Please design the seal for the battery door of an outdoor robot, to keep out rain and dust at IP54. The crew opens the door at every battery change.

Datum: the door's centre. The door is 292 × 70 mm with a rim 2 mm wide all round. Inside the rim its face is sunk by 2 mm, and six bosses 8 mm across stand level with the rim at x = −136, 0 and 136, y = ±18. An M5 screw passes each. Rim and bosses meet the robot's flat rear plate, so the gap for the seal is always 2 mm.

The plate has two openings of 120 × 50 mm, centred at x = ±68, through which the packs slide. The seal stays on the door when that comes off. One per robot, 100 a year.

Since the door's rim sets the gap at 2 mm, only the seal's thickness and softness are mine to choose. Closed-cell foam 3 mm thick is squeezed by a third. It follows small unevenness, soaks up no water and needs little force from six screws, which solid rubber at that squeeze would not allow.

It is laser-cut from sheet in one piece and glued to the door. The outline is 287.4 × 65.4 mm, 0.3 mm inside the rim all round, so it drops in without buckling. Two windows match the openings, and the 16 mm bar between them seals each pack's bay by itself. The six holes are 8.2 mm, to pass the bosses. At its narrowest, beside those holes, the foam is still more than 3 mm wide.

The part in FreeCAD (millimetres):

```python
"""Door gasket."""

import FreeCAD as App
import Part
from FreeCAD import Vector

SIDES = (1, -1)


def grid(xs, ys, zs):
    return [(x, y, z) for x in xs for y in ys for z in zs]


def both(*values):
    return [s * v for v in values for s in SIDES]


FOAM_T = 3
BATTERY_X = 68
DOOR = (292, 70, 8)
DOORWAY = (120, 50)
DOOR_RIM = 2
DOOR_BOSS = 8
DOOR_SCREWS = grid((-136, 0, 136), both(18), [0])


def rounded(width, height, radius, thickness, at=(0, 0)):
    corner = Vector(at[0] - width / 2, at[1] - height / 2, 0)
    box = Part.makeBox(width, height, thickness, corner)
    upright = [e for e in box.Edges if e.BoundBox.ZLength > thickness / 2]
    return box.makeFillet(radius, upright)


def inside_door_rim(thickness, play=0):
    width, height = (v - 2 * (DOOR_RIM + play) for v in DOOR[:2])
    return rounded(width, height, 6, thickness)


doorways = [rounded(*DOORWAY, 6, FOAM_T, (x, 0)) for x in both(BATTERY_X)]
holes = [Part.makeCylinder((DOOR_BOSS + 0.2) / 2, FOAM_T, Vector(*p)) for p in DOOR_SCREWS]

result = inside_door_rim(FOAM_T, 0.3).cut(doorways + holes)
Part.show(result)
```
